Design the lid of a gripper's gear pocket; it also steadies the gear's axle. Depths are measured down from the gripper's mounting face.

- Recess: 27.04 mm in diameter, with a ledge at 4 mm, below which the pocket narrows to 23 mm.
- A DIN 472 circlip for 27 mm bores lies above the lid, its underside at 2.7 mm. A spigot on the machine uses the recess down to 1.3 mm.
- Axle: 5.97 mm in diameter, its top at 4 mm, pressing sideways with up to 125 N.
- Gear: top face at 6.5 mm. A wave washer, 6.2 x 9.5 mm, lies on it and must be squeezed to 0.7 mm, for about 30 N.
- Grease stays in, dust stays out.
- 5,000 a year; visible when unmounted.

Three heights fix the shape. The rim lies between circlip and ledge, a room of 1.3 mm. At 1.1 mm thick it leaves 0.2 mm of play, so the circlip always seats, and the wave washer pushes the lid up against it.

A 12 mm boss reaches down to 5.8 mm, 3.1 mm below the top face, and leaves the washer its 0.7 mm. In the boss a blind 6 mm hole, 2.3 mm deep, takes 1.8 mm of the axle. Less the two chamfers, 1.2 mm of that bears on the hole's wall, with about 17 MPa at 125 N. The 0.8 mm of metal above the hole keeps the top closed against dust.

The rim is 26.97 mm across, a close fit in the recess. It centres the axle and holds back the grease without a seal.

Free-cutting steel turns fast and stands the axle's pressure better than a soft aluminium lid of this thickness. Rim, boss and hole come from one chucking, so they are concentric. Nickel plating protects the visible face.

The model, in build123d:

```python
"""Pinion cover. Its top face is at z = 0, 2.7 mm below the gripper's mounting face; the boss points down."""

from build123d import *

EDGE = 0.3
END_PLAY = 0.2  # in each stack that a ring or clip closes, so that it always seats
RACK_DROP = 10
RING_LAND = 1.5
PINION_W = 7
HUB_D = 12
AXLE = 6
WAVE_ROOM = 0.7
RECESS_DEPTH = 4
TOP_RING_T = 1.2
CAP_D, CAP_HOLE_DEPTH = 26.97, 2.3
CAP_DROP = RING_LAND + TOP_RING_T
CAP_T = RECESS_DEPTH - CAP_DROP - END_PLAY
CAP_H = RACK_DROP - PINION_W / 2 - WAVE_ROOM - CAP_DROP

r = CAP_D / 2
with BuildPart() as cover:
    with BuildSketch(Plane.XZ):
        Polygon((0, 0), (0, CAP_HOLE_DEPTH - CAP_H), (AXLE / 2, CAP_HOLE_DEPTH - CAP_H), (AXLE / 2, EDGE - CAP_H), (AXLE / 2 + EDGE, -CAP_H),
                (HUB_D / 2, -CAP_H), (HUB_D / 2, -CAP_T), (r - EDGE, -CAP_T), (r, EDGE - CAP_T), (r, 0), align=None)
    revolve(axis=Axis.Z)

result = cover.part
```
